- Two of these, joined face to face, make one of the two front caster wheels of a robot mower: 80 mm diameter, 48 mm wide. Both halves must come from one mould.
- Datum: wheel axis and the joint plane.
- Each half holds one 6800 bearing (10 x 19 x 5 mm), its inner face 13 mm from the joint plane. The 10 mm spindle ends 21.5 mm from that plane and must not stick out of the wheel.
- The bent arm passes 31 mm from the joint plane on one side, and stays 49 mm from the axis above.
- The wheel takes 174 N when the nose drops off a kerb, 87 N for each half, and rolls at 90 rpm.
- It swivels on the spot and should not tear the turf. Wet, sticky grass.
- 80,000 halves a year.

Turf suffers when a square-edged wheel swivels, so the tread is a barrel: 40 mm radius at the joint, falling by 1.7 mm over the first 18 mm, then rounded into the side with a 7 mm radius. PP suits it, as wet grass hardly sticks to it and two halves weld well.

A solid wheel would sink and warp in the mould. This half is a shell about 3 mm thick, with a hub and a dished web between hub and tread. The dish sets the bearing back from the side face, and the spindle's end stays inside the wheel's width.

The bearing seat is 19.1 mm wide with six ribs that crush as the bearing is pressed in, so it sits tight without a machined bore. Both rings at the joint are plain and round, so a half turned over fits its twin. One mould makes all four. The weld runs round both tread and hub. A hot-plate weld takes about 0.5 mm off each half, so both rings stand 0.5 mm past the joint plane. If they ended on it, the weld would bring the bearings 1 mm closer together.

The joint has no locating pegs. Pegs thin enough for the 3 mm tread ring would soften even in holes in the hot plate, and the ring round them would stay unmelted and hold the joint open. Instead, each nest of the welding machine has a spigot that fits inside the ribs of the bearing seat, and so keeps the two bearings in line.

CAD program (build123d, mm):

```python
"""Caster half. Two are welded together on z = 0; each takes a 6800 bearing."""

import math
from build123d import *

CASTER_R = 40
CASTER_W = 48
WHEEL_BEARING = 13


def tan(degrees):
    return math.tan(math.radians(degrees))


def polar(r, degrees, centre=(0, 0)):
    return centre[0] + r * math.cos(math.radians(degrees)), centre[1] + r * math.sin(math.radians(degrees))


def outline(corners, z=0, grow=0):
    """A closed line through corners (x, y, radius), moved outward by grow."""
    points = [Vector(c[0], c[1], z) for c in corners]
    sense = math.copysign(1, sum(a.X * b.Y - b.X * a.Y for a, b in zip(points, points[1:] + points[:1])))
    turns = []
    for k, p in enumerate(points):
        before, after = (p - points[k - 1]).normalized(), (points[(k + 1) % len(points)] - p).normalized()
        out = Vector(before.Y + after.Y, -before.X - after.X) * (sense / (1 + before.dot(after)))
        p, r = p + out * grow, corners[k][2] if len(corners[k]) > 2 else 0
        if not r:
            turns.append((p, None, p))
            continue
        r = max(r + grow * sense * math.copysign(1, before.cross(after).Z), 0.3)
        half = math.acos(before.dot(after)) / 2
        turns.append((p - before * r * math.tan(half), p + (after - before).normalized() * r * (1 / math.cos(half) - 1), p + after * r * math.tan(half)))
    edges = []
    for (start, middle, end), following in zip(turns, turns[1:] + turns[:1]):
        if middle is not None:
            edges.append(Edge.make_three_point_arc(start, middle, end))
        edges.append(Edge.make_line(end, following[0]))
    return Wire(edges)


def lathe(profile, at=(0, 0)):
    """A profile (r, z, radius) turned about the upright through at."""
    return Pos(*at) * Solid.revolve(Face(Plane.XZ * outline(profile)), 360, Axis.Z)


def crush_ribs(at, r, floor, mouth, bite=0.2, outward=False):
    """Six ribs with a lead-in on a seat or a spigot; each bites into what is pressed on at radius r."""
    way = math.copysign(1, mouth - floor)
    profile = [(0, floor - 0.3 * way), (0.82, floor - 0.3 * way), (0.82 - abs(mouth - floor) * tan(0.55), mouth - 1.6 * way), (0.4, mouth - 0.8 * way),
               (0, mouth - 0.8 * way)]
    return [lathe(profile, polar(r + (bite - 0.8) * (1 if outward else -1), a, at)) for a in range(15, 360, 60)]


MELT = 0.5  # the hot plate takes so much off each half

side, seat = CASTER_W / 2, WHEEL_BEARING
with BuildPart() as half:
    # the rings of hub and tread stand past the joint plane by what the weld melts
    add(lathe([(8.2, -MELT), (11.6, -MELT), (12, seat + 2), (15, seat + 2.4), (27, side - 3, 2), (CASTER_R - 5.2, side - 3, 4), (CASTER_R - 3.3, 9, 40), (CASTER_R - 3, -MELT),
               (CASTER_R, -MELT), (CASTER_R - 0.3, 9, 43), (CASTER_R - 2.6, side, 7),
               (26.3, side, 3), (14.4, seat + 5.2), (10, seat + 5.2), (9.59, seat + 4.7), (9.54, seat), (8.4, seat)]))
    add(crush_ribs((0, 0), 9.5, seat, seat + 5.2))

result = half.part
```
